Each load wheel of a reach truck runs under a box at the tip of its leg. Design the roof of the right-hand box.

Positions: x from the truck's centreline, y forwards from the drive end, z from the floor.

- Wheel: 285 mm diameter, centre at y = 1,649, z = 142.5. Leave 50 mm around it, since cables cross above.
- Two upright side plates close the box, with facing sides at x = 595.7 and x = 762. They will follow this part's profile.
- At the rear it starts from the top edge of a plate, at y = 1,490, z = 295.
- Keep below z = 380 and behind y = 1,830, where pallets pass.
- People will step on it: 1 kN on a foot's width of 100 mm.
- Indoor warehouse; 120 a year.

A foot on the roof settles the thickness. Across the 166 mm between the side plates, 1 kN gives 41,600 N mm. On a 100 mm wide strip of 6.35 mm plate that is 62 MPa. A 3 mm sheet would see about 280 MPa, above the yield of S235.

One laser-cut strip with two bends makes the rear, top and sloping front, so no seam runs across the roof. It rises 60 mm at the rear, runs level at z = 355 for 260 mm, then falls at 45° to z = 305. The slope gives a pallet no square corner to catch on. The inside bend radius is 10 mm. Over the tyre 63 mm stays free, enough for the cables. The width is exactly the space between the side plates, which are welded along its two long edges. Its edges are broken by 0.3 mm.

CAD program (CadQuery, mm):

```python
"""Right fender."""

import math
import cadquery as cq

T6 = 6.35
T12 = 12.7
EDGE_BREAK = 0.3  # on the cut edges of plates that a hand meets
LEG_END = 1810
FENDER_X, FENDER_OUT, FENDER_Y, FENDER_LOW, FENDER_TOP = 583, 762, 1490, 295, 355
BEND = 10  # inside radius


def bend_edges(x, points):
    """Selects the edges along x whose middles lie at the two (y, z) corners."""
    first, second = [cq.selectors.NearestToPointSelector((x, y, z)) for y, z in points]
    return first + second


def make_right_fender():
    x0, x1 = FENDER_X + T12, FENDER_OUT
    lip = T6 * math.sqrt(0.5)
    outer = [
        (FENDER_Y, FENDER_LOW),
        (FENDER_Y, FENDER_TOP),
        (LEG_END - 60, FENDER_TOP),
        (LEG_END - 10, FENDER_TOP - 50),
    ]
    inner = [
        (FENDER_Y + T6, FENDER_LOW),
        (FENDER_Y + T6, FENDER_TOP - T6),
        (LEG_END - 60 - T6 * math.tan(math.radians(22.5)), FENDER_TOP - T6),
        (LEG_END - 10 - lip, FENDER_TOP - 50 - lip),
    ]
    middle = (x0 + x1) / 2
    plate = (
        cq.Workplane("YZ", origin=(x0, 0, 0))
        .polyline(outer + inner[::-1])
        .close()
        .extrude(x1 - x0)
        .edges(bend_edges(middle, inner[1:3]))
        .fillet(BEND)
        .edges(bend_edges(middle, outer[1:3]))
        .fillet(BEND + T6)
    )
    # the outline is broken on both faces, the short edges across the thickness stay sharp
    return (
        plate.faces("<X or >X or <Z or >Y")
        .edges()
        .filter(lambda e: abs(e.Length() - T6) > 0.01)
        .chamfer(EDGE_BREAK)
    )


result = make_right_fender()
```
